This part joins the front right landing leg of a 90 kg spraying drone to its frame. Datum: the frame's flat underside, on the aircraft's centre plane, under the centreline of the front cross tube. a runs aft, b to the right.

The cross tube is 40 mm wide. A 26 mm rail runs aft from it at b = 182. Their 5 mm walls have M5 threads at (a, b) = (0, 98), (0, 122), (12, 191), (37, 182) and (65, 182), and 6 mm holes for slotted pins at (-1, 196) and (51, 182).

The leg is a 28 mm tube. Its top centre is at (-8.2, 172.8), 17.3 mm below the face. Going down, it slopes 20.9° forward and 7.4° outward. An M5 bolt crosses it 26 mm below its top, roughly fore and aft.

One foot may take the full 883 N, which also brings about 67 N m to the top of the leg. Expect pesticide and mud. 30,000 a year.

The leg needs a deep grip, and the frame needs a flat foot about 22° off square to it. One A380 die casting gives both.

- The die opens along the leg, so a core forms the socket. The bore is then milled to 28.2 mm, and the screw holes, which lie at another angle, are drilled.
- The socket holds 42 mm of tube. The 67 N m becomes a couple of at least 67 / 0.042 = 1.6 kN at its ends, so the wall is 3.6 mm at the mouth and thicker above.
- A 3.5 mm floor stops the tube and takes the upward push, so the M5 bolt only has to keep the leg in and stop it turning.
- The foot is a 4 mm plate that reaches all five screws on both tubes. Two tapered ribs tie it to the socket.
- The two 6 mm pins take sideways load that would otherwise make the screws slip in their 5.5 mm holes.
- Powder coat keeps the spray off the metal, except in the bore and the two pin holes, which are masked and greased at assembly. With 0.06 mm of coat the leg measures 28.12 mm, and a coated bore would be only 28.08 mm.

The part in CadQuery (millimetres):

```python
"""Gear bracket M1. The origin is the leg's top centre, not the brief's datum: z runs up the leg, x roughly aft, y outward."""

from math import atan2, degrees, hypot, radians, sin, tan
import cadquery as cq

DRAFT = 1
CLEAR = {2.9: 3.2, 3: 3.4, 3.5: 3.9, 4: 4.5, 5: 5.5}
DECK = cq.Location((-50, 0, 525), (0, 1, 0), -10)
FRAME_H = 56
RAIL_Y = 182
BEAM_X = 277
BEAM_SCREWS, RAIL_SCREWS = [(0, 98), (0, 122), (12, 191)], [(37, RAIL_Y), (65, RAIL_Y)]  # from the cross tube toward the middle, and across
CORNER_SCREWS = BEAM_SCREWS + RAIL_SCREWS
SKID_D = 28
SKID_Y = 224
SKID_LEAN = 7
SKID = [(-323, 420), (-403, 0), (-243, 0), (-136, 115), (121, 115), (236, 0), (412, 0), (238, 520)]
LEG_BOLT_DOWN, SOCKET_DEEP, SOCKET_D, SOCKET_BORE, SOCKET_FLOOR, SOCKET_VENT = 26, 42, 38, 28.2, 3.5, 10
BRACKET = [(-26, 174, 14), (-26, 156, 14), (-18, 140, 14), (-18, 90, 8), (18, 90, 8), (18, 170, 20), (76, 170, 8), (76, 194, 8)]
BRACKET_TOE = [(4, 205, 9), (-13, 201, 8)]
SHEAR_PINS = [(-1, 196), (51, RAIL_Y)]  # they key each bracket to cross tube and rail
SHEAR_PIN_D = 6
BRACKET_T = 4


def outline(corners):
    """Closed outline through (x, y, radius), with those corners rounded."""
    points, runs = [cq.Vector(x, y, 0) for x, y, _ in corners], []
    for k, p in enumerate(points):
        a, b = (points[k - 1] - p).normalized(), (points[(k + 1) % len(points)] - p).normalized()
        half, r = a.getAngle(b) / 2, corners[k][2]
        runs.append([p + a * (r / tan(half)), p + (a + b).normalized() * (r / sin(half) - r), p + b * (r / tan(half))])
    sketch = cq.Workplane("XY").moveTo(runs[-1][2].x, runs[-1][2].y)
    for start, middle, finish in runs:
        sketch = sketch.lineTo(start.x, start.y).threePointArc((middle.x, middle.y), (finish.x, finish.y))
    return sketch.close()


def cone(d, start, end, draft):
    """A round plug from start down to end; draft narrows it toward the end."""
    height = start - end
    return cq.Solid.makeCone(d / 2 - height * tan(radians(draft)), d / 2, height, cq.Vector(0, 0, end))


def section(x1, half_width, z):
    return cq.Wire.makePolygon(
        [cq.Vector(10, -half_width, z), cq.Vector(x1, -half_width, z), cq.Vector(x1, half_width, z), cq.Vector(10, half_width, z)],
        close=True,
    )


def point(at, *p):
    return (at * cq.Location(p)).toTuple()[0]


def leg_in_skid():
    """At a leg's top, z up the leg and x in the skid's plane."""
    top, foot = (cq.Vector(x, y, 0) for x, y in SKID[:2])
    z, x = (top - foot).normalized(), cq.Vector(1, 0, 0)
    return cq.Location(cq.Plane(top, x - z * x.dot(z), z))


def corner(along, across):
    return along - BEAM_X, across


def bracket_face():
    """The frame's underside, seen from the top of a right leg."""
    skid_frame = cq.Location((0, SKID_Y, SKID_D / 2), (1, 0, 0), 90 + SKID_LEAN)
    return (skid_frame * leg_in_skid()) ** -1 * DECK * cq.Location((0, 0, -FRAME_H / 2))


face = bracket_face()
face_plane = cq.Plane(face)

# plate under the frame, its edges drafted along the leg
plate = (
    outline([(*point(face, *corner(a, b), 0)[:2], r) for a, b, r in BRACKET + BRACKET_TOE])
    .extrude(70, taper=DRAFT)
    .mirror("XY")
    .translate((0, 0, 50))
    .intersect(cq.Workplane(face_plane).workplane(offset=-BRACKET_T).rect(1000, 1000).extrude(200))
)

# socket and ribs
bracket = plate.union(cq.Workplane(obj=cone(SOCKET_D, 30, -SOCKET_DEEP, DRAFT)))
for toe, foot in (((26, 172), -14), ((-14, 112), 4 - SOCKET_DEEP)):
    x, y, z = point(face, *corner(*toe), -1)
    reach = hypot(x, y)
    rib = cq.Solid.makeLoft([section(16, 1.2, foot), section(reach, 2.2, z), section(reach + 1, 2.8, 50)], True)
    bracket = bracket.union(cq.Workplane(obj=rib).rotate((0, 0, 0), (0, 0, 1), degrees(atan2(y, x))))

# trim to the frame's underside
bracket = bracket.cut(cq.Workplane(face_plane).rect(1000, 1000).extrude(200))

# leg socket, vent and the recess above
bracket = (
    bracket
    .cut(cq.Workplane(obj=cone(SOCKET_BORE + 2, 30, SOCKET_FLOOR, 2)))
    .cut(cq.Workplane("XY").circle(SOCKET_BORE / 2).extrude(-SOCKET_DEEP))
    .cut(cq.Workplane("XY").circle(SOCKET_VENT / 2).extrude(SOCKET_FLOOR))
)

# screws, shear pins and leg bolt
screws = cq.Workplane(face_plane).pushPoints([corner(*p) for p in CORNER_SCREWS]).circle(CLEAR[5] / 2).extrude(-BRACKET_T)
pins = cq.Workplane(face_plane).pushPoints([corner(*p) for p in SHEAR_PINS]).circle(SHEAR_PIN_D / 2).extrude(-BRACKET_T)
leg_bolt = cq.Workplane("YZ").center(0, -LEG_BOLT_DOWN).circle(CLEAR[5] / 2).extrude(SOCKET_D, both=True)

result = bracket.cut(screws).cut(pins).cut(leg_bolt)
```
